Origin for this socket body: centre of its foot, x along the shaft toward the output, y across, z up. It brings 220 V, 9.5 A peak, into a motor.

The plug's nose is 11.3 x 15.3 mm, centred at y 2.2, with a groove 2 wide and 1 deep on its +x side. It enters 4.8 mm. Its M2 screws are at y 2.2 ±11.5.

Phase blades, 1.5 x 0.61 mm, rise at x -1, y -3.8, 0.2 and 4.2, from shoulders at z 1.6. Below, their legs drop at x -8 to -6.8 through a window in the earthed housing: 11.8 x 14, corners 2.5, centred (-3.2, 0.2). A separate earth blade rises at y 8.2; its screw head at y 12.3 reaches z 0.7. Two 1 mm pins: x 3.2, y -1.8 and 6.2.

Four M2 screws on 15.6 x 28 press a gasket to 0.8 mm. Flat available: 22.8 x 33.8. 105 °C, washdown, 100,000 a year.

Live blades sit close to earthed metal here, so the body is also the insulation. PBT-GF30 V0 is flame rated and stays stiff when warm; the piece is moulded, parted at its foot.

The base is 22 x 33 mm and 1.9 mm thick. Stops 0.8 mm high under the four screws set the gasket's squeeze. A 2 mm floor from z 1.6 grips the phase blades in tight slots, entered from below up to their shoulders. The earth blade has 0.15 mm of play all round, as its own screw locates it.

Behind the legs the window's edge is only 1.1 mm away. A skirt 0.9 mm thick reaches 5.3 mm down and lines the metal there. The floor between the blades is plain, with a surface path of 3.39 mm from phase to phase; behind a plug that keeps the blades dry, 2.5 mm is enough for 250 V on this plastic. Ribs 1 mm high that end 0.2 mm past the blades would make it only 3.42 mm, round their ends, and would stop the plug's nose 1 mm short of the floor. The two pins' collars, 0.4 mm high, would stop the nose too, so they are sunk 0.5 mm into the floor, which leaves 1.5 mm to grip the pins. Their tails end 0.7 mm above the housing, ample for a brake's 24 V.

The shroud's walls are 1.2 mm thick at the floor and 1.1 mm at the rim. It rises to 8.4 mm, for 4.8 mm of entry, with one key for the groove. Its mouth is 11.6 x 15.6 mm: one of the nose's own size would narrow with its draft to 11.13 x 15.13 at the floor, and jam the plug. This one leaves 0.07 mm a side there. The key is 1 mm proud and 1.7 wide, as draft widens it to 1.87 at the floor, in a groove of 2. Posts at both ends hold brass inserts for the plug's screws. The post at the +y end reaches past the base. Begun on the base's top, it would overhang by 0.13 mm and lock the piece in its mould, so shroud and posts start at the foot, with that post's end at y 16.6, where the flat reaches 16.9.

The model, in CadQuery:

```python
"""Power connector."""

import math
import cadquery as cq

PRESS = 0.02
MOULD_DRAFT, FIT_DRAFT = 1, 0.6
INSERT_D = 3
INSERT_L = 3
GASKET_FITTED = 0.8
STOP_D = 3.8
BASE, BASE_R, BASE_T, BASE_CORNER_T, BASE_CORNER = (22, 33), 2.2, 1.9, 1.6, (4.4, 11.6)
BASE_SCREWS = (15.6, 28)
SHROUD_Y = 2.2                              # the shroud stands off centre, beside the earth screw
SHROUD, SHROUD_WALL, SHROUD_H = (13.9, 17.9), 1.15, 8.4     # its mouth is 0.3 wider than the plug's nose, as draft takes 0.17 by the floor
POSTS, POST_Y = (5.9, 28.8), 11.5
FLOOR_Z, FLOOR_T = 1.6, 2
BLADE_W = 1.5
BLADE_T = 0.61
BLADE_X = -1
BLADE_PITCH = 4
*PHASE_Y, EARTH_BLADE_Y = [SHROUD_Y + BLADE_PITCH * (k - 1.5) for k in range(4)]        # U, V, W, earth
ARM_W = 1.2
LEG_X = -8
BRAKE_CONTACTS = [(3.2, SHROUD_Y - 4), (3.2, SHROUD_Y + 4)]
WINDOW, WINDOW_AT, WINDOW_R = (11.8, 14), (-3.2, PHASE_Y[1]), 2.5
SKIRT_T, SKIRT_PLAY, SKIRT_DEPTH = 0.9, 0.1, 5.3        # it lines the window behind the legs
EARTH_X = 12.3
EARTH_W = 5.8
EARTH_ROOM = 1
EARTH_PLAY = 0.15
SIGNAL_PIN = dict(d=1, collar=1.6, collar_t=0.4, shank=3.2, pin=3.7)


def at_z(z):
    return cq.Workplane("XY", origin=(0, 0, z))


def lean(height, angle):
    """How far a drafted wall leans over its height."""
    return height * math.tan(math.radians(angle))


def drafted(size, radius, at, height, angle=0):
    """A rounded rectangle drawn up or down by height, its walls leaning in by angle."""
    plane = cq.Plane(origin=at, xDir=(1, 0, 0), normal=(0, 0, math.copysign(1, height)))
    plan = cq.Sketch().rect(*size).vertices().fillet(radius).reset()
    return cq.Workplane(plane).placeSketch(plan).extrude(abs(height), taper=angle)


def winged(body, wings, radius, inner, z=0.0, y=0.0, grow=0.0):
    """The plan of a connector: a block with a narrower wing at each end. Its corners have radius, the wings' roots inner."""
    bx, by = [side / 2 + grow for side in body]
    wx, wy = [side / 2 + grow for side in wings]
    points = [
        (bx, -by), (bx, by), (wx, by), (wx, wy), (-wx, wy), (-wx, by),
        (-bx, by), (-bx, -by), (-wx, -by), (-wx, -wy), (wx, -wy), (wx, -by),
    ]
    plan = cq.Wire.makePolygon([cq.Vector(px, py, 0) for px, py in points], close=True)

    def corners(px, py):
        return [v for v in plan.Vertices() if abs(abs(v.X) - px) < 0.01 and abs(abs(v.Y) - py) < 0.01]

    plan = plan.fillet2D(inner - grow, corners(wx, by))
    plan = plan.fillet2D(radius + grow, corners(bx, by) + corners(wx, wy))
    return plan.translate(cq.Vector(0, y, z))


def earth_slot(height):
    """From the earth screw into the window."""
    return (
        cq.Workplane("XY")
        .center(BLADE_X, EARTH_X - EARTH_W / 2)
        .slot2D(2 * EARTH_W, EARTH_W, 90)
        .extrude(height)
    )


def contact_room(height, inset):
    """Under the power connector: over the window, less inset, under the shroud, and on to the earth screw."""
    return (
        drafted([side - 2 * inset for side in WINDOW], WINDOW_R - inset, (*WINDOW_AT, 0), height)
        .union(drafted(inside, WINDOW_R, (0, SHROUD_Y, 0), height))
        .union(earth_slot(height))
    )


inside = [side - 2 * SHROUD_WALL for side in SHROUD]

body = drafted(BASE, BASE_R, (0, 0, 0), BASE_T, MOULD_DRAFT)
body = body.cut(
    at_z(BASE_CORNER_T)
    .rarray(2 * BASE_CORNER[0] + 10, 2 * BASE_CORNER[1] + 10, 2, 2)
    .rect(10, 10)
    .extrude(1)
)

# From the foot, as one post reaches past the base and would else be an undercut
shroud = cq.Solid.makeLoft(
    [
        winged(SHROUD, POSTS, 0.6, 2.4, y=SHROUD_Y),
        winged(SHROUD, POSTS, 0.6, 2.4, z=SHROUD_H, y=SHROUD_Y, grow=-lean(SHROUD_H, FIT_DRAFT)),
    ],
    True,
)
body = body.union(cq.Workplane(obj=shroud))

mouth_depth = SHROUD_H - FLOOR_Z - FLOOR_T
key_lean = lean(mouth_depth, MOULD_DRAFT)
key = (     # the key that turns the plug one way
    at_z(FLOOR_Z + FLOOR_T)
    .center(inside[0] / 2, SHROUD_Y)
    .rect(2 + 2 * key_lean, 1.7 + 2 * key_lean)
    .extrude(mouth_depth, taper=MOULD_DRAFT)
)
body = body.cut(drafted(inside, 1, (0, SHROUD_Y, SHROUD_H), -mouth_depth, MOULD_DRAFT).cut(key))

body = body.cut(contact_room(EARTH_ROOM, SKIRT_PLAY + SKIRT_T))
body = body.cut(
    drafted(
        [side - 0.2 for side in inside], WINDOW_R, (0, SHROUD_Y, EARTH_ROOM), FLOOR_Z - EARTH_ROOM, MOULD_DRAFT
    )
)

# The skirt thins towards its foot on every side
skirt_lean = lean(SKIRT_DEPTH, FIT_DRAFT)
skirt_inset = SKIRT_PLAY + SKIRT_T - skirt_lean
skirt_end = LEG_X + ARM_W
skirt = (
    drafted(
        [side - 2 * SKIRT_PLAY for side in WINDOW], WINDOW_R - SKIRT_PLAY, (*WINDOW_AT, 0), -SKIRT_DEPTH, FIT_DRAFT
    )
    .cut(
        drafted(
            [side - 2 * skirt_inset for side in WINDOW],
            WINDOW_R - skirt_inset,
            (*WINDOW_AT, -SKIRT_DEPTH),
            SKIRT_DEPTH,
            FIT_DRAFT,
        )
    )
    .intersect(
        cq.Workplane("XZ")
        .polyline([
            (skirt_end, 0),
            (skirt_end - skirt_lean, -SKIRT_DEPTH),
            (-BASE[0], -SKIRT_DEPTH),
            (-BASE[0], 0),
        ])
        .close()
        .extrude(BASE[1], both=True)
    )
)
body = body.union(skirt)

for places, play in ((PHASE_Y, -PRESS / 2), ([EARTH_BLADE_Y], EARTH_PLAY)):
    body = body.cut(
        at_z(FLOOR_Z)
        .pushPoints([(BLADE_X, y) for y in places])
        .rect(BLADE_W + 2 * play, BLADE_T + 2 * play)
        .extrude(FLOOR_T)
    )

body = body.cut(
    at_z(0).pushPoints(BRAKE_CONTACTS).circle((SIGNAL_PIN["d"] - PRESS) / 2).extrude(SHROUD_H)
)
# The pins' collars are sunk, clear of the plug's nose
body = body.cut(
    at_z(FLOOR_Z + FLOOR_T)
    .pushPoints(BRAKE_CONTACTS)
    .circle(SIGNAL_PIN["collar"] / 2 + 0.1)
    .extrude(-(SIGNAL_PIN["collar_t"] + 0.1))
)

body = body.union(at_z(0).rarray(*BASE_SCREWS, 2, 2).circle(STOP_D / 2).extrude(-GASKET_FITTED))
body = body.cut(at_z(0).rarray(*BASE_SCREWS, 2, 2).circle(1.1).extrude(SHROUD_H, both=True))

body = body.cut(
    at_z(SHROUD_H)
    .pushPoints([(0, SHROUD_Y - POST_Y), (0, SHROUD_Y + POST_Y)])
    .circle(INSERT_D / 2)
    .extrude(-(INSERT_L + 2))
)

result = body
```
